- Turned by a handwheel, this screw raises and lowers the 70 N head of a small press. The head must stay put when the wheel is let go.
- Datum: underside of the fixed plate that carries the screw.
- Plate: 6 thick, with a plain bush of 10 bore. A 2 mm thrust washer lies on each side, with 0.1 end play.
- Set collar: bore 10, 20 outside, from 2 to 12 below the datum, held on the screw by an M5 set screw.
- Handwheel: bore 10, hub from 8.1 to 30.1 above the datum, with a 3 mm cross pin at 17.1.
- Head: M10 thread, 29 long. Its top face travels from 102 below the datum up to the collar, which is its upper stop.
- If the head's clamp is forgotten, pressing pushes the screw up with 1,962 N.
- Oiled weekly; 3,000 needed a year.

A standard M10 thread is enough here. Its 1.5 mm pitch rises 1.5 / (π × 9.03) = 0.053, well below a usual friction of 0.1, so the head can't wind itself down. The 90 mm of travel takes 60 turns.

The screw is turned from C45 and zinc plated. The journal is turned first and then holds the work while the thread is cut.

- **Length 150.** The lower end lies 121 below the plate's underside, so 19 mm of thread still engages with the head at its lowest. The upper end stops 1.1 short of the hub's top.
- **Journal 9.92.** It turns freely in the plate's bush of 10.
- **Relief, 3 long and 7.8 in diameter.** It ends 1 mm inside the collar. Without it the head's thread would jam on the journal before the head reached the collar. The push loads it with 1,962 N / 47.8 mm² = 41 MPa.
- **Cross hole of 3.** It takes the handwheel's pin.
- **Cross hole of 4, 7 below the datum.** It pins the collar. The push of 1,962 N reaches the plate only through the collar, and an M5 set screw alone holds about 2,400 N on a plain journal: 1.2 times the push, where repeated blows ask for about 4. If it slipped, the head would jump up. A 4 × 20 coiled spring pin bears about 9,600 N, 4.9 times the push; one of 3, like the handwheel's, would bear about 5,500 N, only 2.8 times. The collar is first set for the 0.1 end play, with plate, washers and handwheel on the screw, because the pin then fixes that play. The set screw holds the collar while the hole is drilled through collar and journal together, square to that screw, before they go into the press. The collar's designer is asked for the same hole of 4 at mid-height, and for the pin. The journal keeps 38.7 mm² beside the hole, the screw's smallest section: even the whole push would load it with only 51 MPa.

CAD program (FreeCAD, mm):

```python
"""Height screw. z = 0 is its lower end, 121 below the datum.

COLUMN_TOP and LIFT_SCREW_Z are the heights of the datum and of the lower end above the press's foot.
"""

import FreeCAD as App
import Part
from FreeCAD import Vector

M10 = (10, 1.5)
PLAY = 0.04  # comes off the journal's radius
CHAMFER = 0.5
END_CHAMFER = 1
COLUMN_TOP = 296
TOP_PLATE_T = 6
LIFT_SCREW_Z = 175
LIFT_THREAD_L, LIFT_RELIEF, LIFT_SCREW_L, LIFT_JOURNAL_D = 107, 3, 150, 10  # the journal begins inside the collar, on which the head stops
THRUST_T = 2
END_PLAY = 0.1
WHEEL_PIN_D = 3
WHEEL_PIN_Z = 9
WHEEL_Z = COLUMN_TOP + TOP_PLATE_T + THRUST_T + END_PLAY
COLLAR_H = 10
COLLAR_Z = COLUMN_TOP - THRUST_T - COLLAR_H
COLLAR_PIN_D = 4  # drilled through collar and journal together
BACK = Vector(0, 1, 0)
UP = Vector(0, 0, 1)


def turned(*points):
    """Revolves a half section of (radius, z) about z."""
    corners = [Vector(r, 0, z) for r, z in points]
    face = Part.Face(Part.makePolygon(corners + corners[:1]))
    return face.revolve(Vector(0, 0, 0), UP, 360)


def relief_d(thread):
    """The neck in which an outside thread runs out."""
    return round(thread[0] - 1.5 * thread[1], 1)


thread_r = M10[0] / 2
journal_r = LIFT_JOURNAL_D / 2 - PLAY
neck_r = relief_d(M10) / 2

screw = turned(
    (0, 0),
    (thread_r - END_CHAMFER, 0),
    (thread_r, END_CHAMFER),
    (thread_r, LIFT_THREAD_L),
    (neck_r, LIFT_THREAD_L),
    (neck_r, LIFT_THREAD_L + LIFT_RELIEF),
    (journal_r, LIFT_THREAD_L + LIFT_RELIEF),
    (journal_r, LIFT_SCREW_L - CHAMFER),
    (journal_r - CHAMFER, LIFT_SCREW_L),
    (0, LIFT_SCREW_L),
)
pin_hole = Part.makeCylinder(
    WHEEL_PIN_D / 2,
    LIFT_JOURNAL_D,
    Vector(0, -LIFT_JOURNAL_D / 2, WHEEL_Z + WHEEL_PIN_Z - LIFT_SCREW_Z),
    BACK,
)

collar_pin_hole = Part.makeCylinder(
    COLLAR_PIN_D / 2,
    LIFT_JOURNAL_D,
    Vector(0, -LIFT_JOURNAL_D / 2, COLLAR_Z + COLLAR_H / 2 - LIFT_SCREW_Z),
    BACK,
)

result = screw.cut(pin_hole).cut(collar_pin_hole)
Part.show(result)
```
